Design the output gear of a crawler's track drive. It turns the wheel shaft and meshes with a 38-tooth pinion of module 1.5 at 67.5 mm centres; the ratio must be 38:52.

The shaft is 15 mm, with a 5 mm key. Along it, from the face of the belt pulley:
- A shaft seal, 25 × 32 × 4 mm, lies at 1–5 mm and needs a surface to run on.
- The greased case is open from 5 to 15 mm, with a radius of 41.3 mm.
- The pinion's teeth lie at 6–14 mm.
- The inner ring of a 6902 bearing begins at 18 mm. The gear also spaces this ring from the pulley and must not touch the outer ring.

Peak torque is 14 N m, in both directions. Two per robot, 24 a year, and weight matters.

Fifty-two teeth of module 1.5 give an 81 mm outside diameter, which just clears the case. The teeth are 8 mm wide, level with the pinion's. At 14 N m they carry 14 / 0.039 = 359 N, about 75 MPa at the root, so hardened C45 has plenty in hand.

One piece does three jobs along its 18 mm length. The first 6 mm is a 25 mm hub, and the seal runs on it. The toothed disc follows. Then a 17.5 mm nose reaches the bearing and touches only its inner ring. No separate spacers are needed.

A solid disc would be heavy, so six 17 mm holes on a 23.5 mm radius take out about 85 g. They leave 5 mm of rim under the teeth and 6.5 mm between holes.

The blank is turned and drilled, hobbed, broached for the key, then hardened. That warps it, most of all the thin nose, which the keyway slits. So 0.2 mm is left on both diameters, and after hardening the bore is ground to 15.03 mm and the seal's hub plunge-ground to 25 mm, smooth and without a spiral that would carry grease out. Blackening comes last. The keyway runs the full length, so a plain broach can pull through.

The part in CadQuery (millimetres):

```python
"""Spur gear."""

import math
import cadquery as cq

SHAFT_D = 15
SLIP = 0.03
KEY_W = 5
KEY_TOP = 9.8
OUTER_BEARING_Y = 137
END_Y = 134
MODULE = 1.5
BACKLASH = 0.12
GEAR_W = 8
GEAR_TEETH = 52
NOSE_D, GEAR_L, SEAL = 17.5, 18, (25, 32, 4)
GEAR_Y, TEETH_Y = OUTER_BEARING_Y - GEAR_L, END_Y - 1 - GEAR_W


def polar(r, degrees):
    return r * math.cos(math.radians(degrees)), r * math.sin(math.radians(degrees))


def tooth_gaps(module, teeth, tip_r, length, play=BACKLASH, phase=0.5):
    """The gaps between involute teeth of 20 degrees; the first lies that share of a pitch from +x."""
    pressure, r = math.radians(20), module * teeth / 2
    base, root, out = r * math.cos(pressure), r - 1.25 * module, tip_r + 0.3
    middle = (root + out) / 2

    def involute(radius):
        a = math.acos(base / radius)
        return math.tan(a) - a

    def half(radius):
        return math.degrees((math.pi * module / 2 + play) / (2 * r) - involute(r) + involute(radius))

    gap = (
        cq.Workplane("XY")
        .moveTo(*polar(root, -half(root)))
        .threePointArc((root, 0), polar(root, half(root)))
        .threePointArc(polar(middle, half(middle)), polar(out, half(out)))
        .threePointArc((out, 0), polar(out, -half(out)))
        .threePointArc(polar(middle, -half(middle)), polar(root, -half(root)))
        .close()
        .extrude(length)
        .val()
    )
    return (
        cq.Workplane("XY")
        .polarArray(0, 360 * phase / teeth, 360, teeth)
        .eachpoint(lambda loc: gap.moved(loc))
    )


def gear_r(teeth):
    return MODULE * (teeth + 2) / 2


HUB_R = (SHAFT_D + SLIP) / 2
GEAR_TEETH_Z = (TEETH_Y - GEAR_Y, TEETH_Y - GEAR_Y + GEAR_W)

blank = (
    cq.Workplane("XY", origin=(0, 0, GEAR_TEETH_Z[0]))
    .circle(gear_r(GEAR_TEETH))
    .extrude(GEAR_W)
    .edges("%CIRCLE")
    .chamfer(0.3)
    .faces("<Z")
    .workplane()
    .circle(SEAL[0] / 2)
    .extrude(GEAR_TEETH_Z[0])
    .faces("<Z")
    .edges()
    .chamfer(0.6)
    .faces(">Z")
    .workplane()
    .circle(NOSE_D / 2)
    .extrude(GEAR_L - GEAR_TEETH_Z[1])
    .faces(">Z")
    .workplane()
    .hole(2 * HUB_R)
    .edges("%CIRCLE")
    .edges(cq.selectors.RadiusNthSelector(0))
    .chamfer(0.3)
)

keyway = cq.Workplane("XY").box(KEY_TOP, KEY_W, GEAR_L, centered=(False, True, False))
holes = cq.Workplane("XY").polarArray(23.5, 30, 360, 6).circle(17 / 2).extrude(GEAR_L)

result = (
    blank
    .cut(tooth_gaps(MODULE, GEAR_TEETH, gear_r(GEAR_TEETH), GEAR_L))
    .cut(keyway)
    .cut(holes)
)
```
